This part joins the two tubes of a drone's oiling lance, and must let the lower one drop out if its tip is caught. Heights are from the top face of the plug that closes the lower tube.

- Lower tube: 18 mm outside, coming from below; the plug's flange is 18.1 mm.
- On the plug: a 5.4 mm nipple, 8 mm long, whose O-ring seals in a 5.6 mm bore.
- In the plug: a radial M2 thread at −8 mm for a nylon screw, the only thing that holds the tube. It breaks at about 90 N, half the drone's spare thrust.
- Upper tube: 20 × 1 mm, its end at +4 mm. It may be drilled.
- Inside the upper tube a hose fitting, M5 with 4 mm of thread, screws into your part.

Oil passes at 6 bar. The tip, at −454 mm, may be pushed sideways with 12 N. 20 a year.

Two tubes and an oil passage on one axis make a turned part, in 6061.

The lower tube stands in a socket 18.2 mm wide and 40 mm deep. The side push gives about 5.4 N m there, up to about 136 N at an end of the socket, and 0.2 mm of play over 40 mm lets the tip wander about 2 mm. The outside is 24 mm, for a 2.9 mm wall. A single 2.2 mm hole takes the nylon screw, so it shears in one plane, and under a pull along the lance the tube slides straight out. With the full side push on the tip, the socket's two ends press with about 260 N together; at a friction of 0.2 this adds about 50 N, so the screw then breaks at about 140 N, still under the 180 N that the drone can spare. But the ends press harder as the tube slides out: with 12 mm left in the socket it is about 900 N together, and friction alone takes the 180 N. The tube can jam there, so the drone must stop pushing sideways and pull along the lance.

Upward, a 17.8 mm spigot, also 40 mm long, fills the upper tube. Two M3 screws hold it; their holes stop about 1 mm short of the 3.2 mm oil passage.

The nipple's bore is 9.5 mm deep and squeezes the 1 mm O-ring cord by a fifth. The spigot's end has an M5 thread 6 mm deep.

The part in CadQuery (millimetres):

```python
"""Lance collar. Its spigot stands in the upper tube, and the lower tube in its socket; the oil passes down its middle.
z = 0 is its mouth, 40 mm below the top face of the lower tube's plug."""

import cadquery as cq

M2_CLEAR = 2.2
PITCH = {2: 0.4, 3: 0.5, 4: 0.7, 5: 0.8, 6: 1, 10: 1, 12: 1}
LEAD_IN = 0.5
UPPER_D, LOWER_D = 20, 18
LANCE_WALL = 1
COUPLER_D = 24
COUPLER_L = 44
COUPLER_SOCKET, COUPLER_SPIGOT, COUPLER_PLAY = 40, 40, 0.2
COUPLER_SCREWS, SHEAR_Z = (12, 30), 32  # above the collar's shoulder, and above its mouth
NIPPLE_L = 8
SEAL_GROOVE = 5.6
PORT_THREAD = 6
TIP_SCREW_THREAD = 4.6
TIP_SCREW_DRILLED = 5.4


def half_section(points):
    """The half section of a round piece, from its (radius, z) corners."""
    return cq.Workplane("XZ").polyline(points).close()


def tapped(size, depth, drilled=None):
    """The room of a tapped hole that goes down from the origin."""
    core = (size - PITCH[size]) / 2
    drilled = drilled or depth + 3 * PITCH[size]
    return half_section(
        [(0, 0), (size / 2, 0), (size / 2, -depth), (core, -depth), (core, -drilled), (0, -drilled - 0.6 * core)]
    ).revolve(360, (0, 0, 0), (0, 1, 0))


COUPLER_R, COUPLER_TOP, COUPLER_BORE = (UPPER_D - COUPLER_PLAY) / 2 - LANCE_WALL, COUPLER_L + COUPLER_SPIGOT, LOWER_D + COUPLER_PLAY
COUPLER_OUTSIDE = [(COUPLER_D / 2 - 1.5, 0), (COUPLER_D / 2, 3), (COUPLER_D / 2, COUPLER_L - 2), (COUPLER_D / 2 - 1, COUPLER_L), (COUPLER_R, COUPLER_L),
                   (COUPLER_R, COUPLER_TOP - LEAD_IN), (COUPLER_R - LEAD_IN, COUPLER_TOP)]
COUPLER_PASSAGE, COUPLER_SEAT = 3.2, NIPPLE_L + 1.5

collar = (
    half_section([(COUPLER_PASSAGE / 2, 0), *COUPLER_OUTSIDE, (COUPLER_PASSAGE / 2, COUPLER_TOP)])
    .revolve(360, (0, 0, 0), (0, 1, 0))
    .cut(tapped(5, PORT_THREAD).translate((0, 0, COUPLER_TOP)))
    .copyWorkplane(cq.Workplane("YX"))
    .cskHole(COUPLER_BORE, COUPLER_BORE + 2 * LEAD_IN, 90, COUPLER_SOCKET)
    .copyWorkplane(cq.Workplane("YX", origin=(0, 0, COUPLER_SOCKET)))
    .cskHole(SEAL_GROOVE, SEAL_GROOVE + 2 * LEAD_IN, 90, COUPLER_SEAT)
)

tip_screw = tapped(3, TIP_SCREW_THREAD, TIP_SCREW_DRILLED).rotate((0, 0, 0), (1, 0, 0), -90)
for z in COUPLER_SCREWS:
    collar = collar.cut(tip_screw.translate((0, COUPLER_R, COUPLER_L + z)))

collar = collar.copyWorkplane(cq.Workplane("ZX", origin=(0, COUPLER_D / 2, SHEAR_Z))).hole(M2_CLEAR, COUPLER_D / 2)

result = collar
```
